We need the removable front for a steel fire alarm cabinet. It keeps fingers off live parts, needs a tool to open, and must then come right away without any hand fitting at assembly.

Measure from the centre of the cabinet's rear plane: x right, y up, z forward. The cabinet is 350 × 300 mm, with side walls ending at z 95.8. Along its top runs a 1.2 mm lip that rises to y 158.2; the rear of its edge is at z 84.2. Centring pips reach x ±178.3 at y ±120, z 88.5. M4 threads open downwards in the floor (y −150) at x ±160, z 84.

A 177 × 97 mm printed film, centred at (−38.5, 25.5), lies with its face at z 94.85. Show its lamps, buttons and lettering, but hide its edge. An earth tab joins the inside at (110, 32).

Indoor use, 4,000 a year, no large tooling.

The cabinet already offers a lip, so the cover hangs on it and needs no hinge. It is 1.2 mm DC01 steel, laser cut, bent five times, welded at the corners and powder coated, 360 × 311.6 mm.

The top rim is 15 mm deep and turns down 8 mm, which puts 5.8 mm of hook behind the lip with 1 mm of play. That play absorbs the coats and the scatter of the bends. The side rims leave 0.5 mm at each pip.

The lower rim is 13.3 mm deep, but the screws sit 13 mm behind the face. Two ears 20 mm wide therefore reach back 20 mm to surround them. Their 5.5 mm holes give an M4 screw 0.75 mm each way, more than the cover's side play.

The window is 169 × 88 mm, so with the cover centred the steel overlaps the film by at least 4 mm all round. Its corners have a 3 mm radius, and its lower edge is stepped.

CAD program (FreeCAD, mm):

```python
"""Cover, drawn from the middle of its front face, which lies at (0, 4.6, 97) from the middle of the cabinet's rear plane; the axes point the same way."""

import FreeCAD as App
import Part
from FreeCAD import Vector

T, BEND_R = 1.2, 1.2
SEAM = 0.3  # the corners are welded and dressed before coating; their gaps and bend reliefs are left open here
COVER_W, COVER_H, FACE_Z = 360, 311.6, 97
TOP_RIM, RIM, HOOK, SIDE_R, RIM_R = 15, 13.3, 8, 2.4, 3
COVER_SCREW_X, COVER_SCREW_Z, COVER_HOLE = (-160, 160), 84, 5.5  # from below
EAR_W = 20
EAR_REACH = 20
BOX_H = 300
COVER_Y = (COVER_H - BOX_H) / 2 - T
FASCIA = (-38.5, 25.5)
WINDOW_W, WINDOW_H, WINDOW_R, STEP_H, STEP_X = 169, 88, 3, 6, (26.5, 37.5)


def prism(points, reach):
    """Polygon extruded by reach to both sides."""
    face = Part.Face(Part.makePolygon(points + points[:1]))
    return face.translated(reach * -1).extrude(reach * 2)


def rounded(shape, radius, middles):
    """Shape with a fillet on the edges that have these midpoints."""
    edges = [
        e for e in shape.Edges
        if any(e.CenterOfMass.distanceToPoint(m) < 0.001 for m in middles)
    ]
    return shape.makeFillet(radius, edges)


def across():
    """Face and side walls, with reliefs at the ends of their bends."""
    x, r = COVER_W / 2, SIDE_R + T
    reach = COVER_H / 2 - T - SEAM
    outer = [Vector(-x, 0, 0), Vector(x, 0, 0)]
    inner = [Vector(x - T, 0, -T), Vector(T - x, 0, -T)]
    sheet = prism(
        [Vector(-x, 0, -RIM)]
        + outer
        + [Vector(x, 0, -RIM), Vector(x - T, 0, -RIM)]
        + inner
        + [Vector(T - x, 0, -RIM)],
        Vector(0, reach, 0),
    )
    sheet = rounded(sheet, SIDE_R, inner)
    sheet = rounded(sheet, r, outer)
    reliefs = [
        Part.makeBox(2 * COVER_W, 2 * (T + BEND_R), r, Vector(-COVER_W, y - T - BEND_R, -r))
        for y in (-COVER_H / 2, COVER_H / 2)
    ]
    corners = [Vector(s * (x - T / 2), -reach, -RIM) for s in (-1, 1)]
    return rounded(sheet.cut(reliefs), RIM_R, corners)


def upright():
    """Face, bottom wall and hooked top wall; they close over the edges of the sides."""
    y, r = COVER_H / 2, BEND_R + T
    outer = [Vector(0, -y, 0), Vector(0, y, 0), Vector(0, y, -TOP_RIM)]
    inner = [Vector(0, y - T, T - TOP_RIM), Vector(0, y - T, -T), Vector(0, T - y, -T)]
    sheet = prism(
        [Vector(0, -y, -RIM)]
        + outer
        + [Vector(0, y - HOOK, -TOP_RIM), Vector(0, y - HOOK, T - TOP_RIM)]
        + inner
        + [Vector(0, T - y, -RIM)],
        Vector(COVER_W / 2, 0, 0),
    )
    sheet = rounded(sheet, BEND_R, inner)
    sheet = rounded(sheet, r, outer)
    reliefs = [
        Part.makeBox(2 * (T + SIDE_R), 2 * COVER_H, r, Vector(x - T - SIDE_R, -COVER_H, -r))
        for x in (-COVER_W / 2, COVER_W / 2)
    ]
    corners = [Vector(s * COVER_W / 2, T / 2 - y, -RIM) for s in (-1, 1)]
    return rounded(sheet.cut(reliefs), RIM_R, corners)


def window():
    """The opening in the cover, with its stepped lower edge."""
    x, y = WINDOW_W / 2, WINDOW_H / 2
    middle = Vector(FASCIA[0], FASCIA[1] - COVER_Y, 0)
    points = [
        middle + Vector(px, py, 0)
        for px, py in [(x, y), (-x, y), (-x, STEP_H - y), (STEP_X[0], STEP_H - y), (STEP_X[1], -y), (x, -y)]
    ]
    return rounded(prism(points, Vector(0, 0, T)), WINDOW_R, points)


ears = [
    rounded(
        Part.makeBox(EAR_W, T, EAR_REACH - RIM, Vector(s - EAR_W / 2, -COVER_H / 2, -EAR_REACH)),
        RIM_R,
        [Vector(s + d, (T - COVER_H) / 2, -EAR_REACH) for d in (-EAR_W / 2, EAR_W / 2)],
    )
    for s in COVER_SCREW_X
]
holes = [
    Part.makeCylinder(
        COVER_HOLE / 2,
        2 * T,
        Vector(s, (T - COVER_H) / 2 - T, COVER_SCREW_Z - FACE_Z),
        Vector(0, 1, 0),
    )
    for s in COVER_SCREW_X
]

result = across().fuse([upright()] + ears).removeSplitter().cut([window()] + holes)
Part.show(result)
```
